- Carries two battery packs under a spraying drone's frame.
- Datum: the aircraft's middle, x to the right, y forward.
- It rests on four M4 posts at (±56, ±62).
- Packs: 165 x 75 x 63 mm and 1.5 kg each, side by side with their long sides along x, changed without tools.
- They lie on three foam strips, 168 x 16 x 4 mm, at y = -74, 0 and 74. Two 20 mm hook-and-loop straps at x = ±30 run across them.
- Load: 30 N at rest, 90 N in a hard landing.
- The tank's filler cap stands in front, from y = 93, and must turn freely. The legs' inner faces are 152 mm from the middle on the diagonals.
- Spray mist and chafing leads; keep it light.
- 500 a year.

The load is small and spread over four posts, so this piece needs insulation and low weight more than strength. Phenolic laminate has about half the density of aluminium, and a chafed battery lead can't short through it. A 2 mm sheet is routed to shape, with no tool to pay for at 500 a year.

The tray is 180 mm square. That supports the full length of the packs and leaves 3 mm to the filler cap. Corners of 16 mm radius keep it well away from the legs.

Strap slots, 25 x 4 mm, lie at y = ±84, just outside the outer foam strips, so the straps pull the packs straight down. Four windows of 42 x 56 mm and two rows of narrow slots take out weight where no pack edge rests. The post holes fall between the strips, so low screw heads stay under the packs.

The part in build123d (millimetres):

```python
"""Battery tray."""

from build123d import *

CLEAR = {2.5: 2.9, 3: 3.4, 4: 4.5}
PLATE_T = 2
TRAY = (180, 180)
TRAY_POSTS = [(x, y) for x in (-56, 56) for y in (-62, 62)]
TRAY_SLOT, TRAY_SLOT_X, TRAY_SLOT_PITCH, TRAY_SLOTS = (21, 4), 74, 8.5, 7
STRAP_X = (-30, 30)
STRAP_SLOT = (25, 4)
STRAP_SLOT_Y = 84
DOWN = (Align.CENTER, Align.CENTER, Align.MAX)


def spots(points, z):
    return [Pos(x, y, z) for x, y in points]


def drilled(places, d, depth):
    """Holes that run along -z of each place."""
    with Locations(*places):
        Cylinder(d / 2, depth, align=DOWN, mode=Mode.SUBTRACT)


TRAY_SLOT_AT = [(a * TRAY_SLOT_X, b * (k + 1.2) * TRAY_SLOT_PITCH) for a in (-1, 1) for b in (-1, 1) for k in range(TRAY_SLOTS)]
TRAY_WINDOW, TRAY_WINDOW_AT = (42, 56), [(x, y) for x in (-28, 28) for y in (-40, 40)]

with BuildPart() as tray:
    with BuildSketch():
        RectangleRounded(*TRAY, 16)
        with Locations(*TRAY_SLOT_AT):
            SlotOverall(*TRAY_SLOT, mode=Mode.SUBTRACT)
        with Locations(*[(x, side * STRAP_SLOT_Y) for x in STRAP_X for side in (-1, 1)]):
            SlotOverall(*STRAP_SLOT, mode=Mode.SUBTRACT)
        with Locations(*TRAY_WINDOW_AT):
            RectangleRounded(*TRAY_WINDOW, 6, mode=Mode.SUBTRACT)
    extrude(amount=PLATE_T)
    drilled(spots(TRAY_POSTS, PLATE_T), CLEAR[4], PLATE_T)

result = tray.part
```
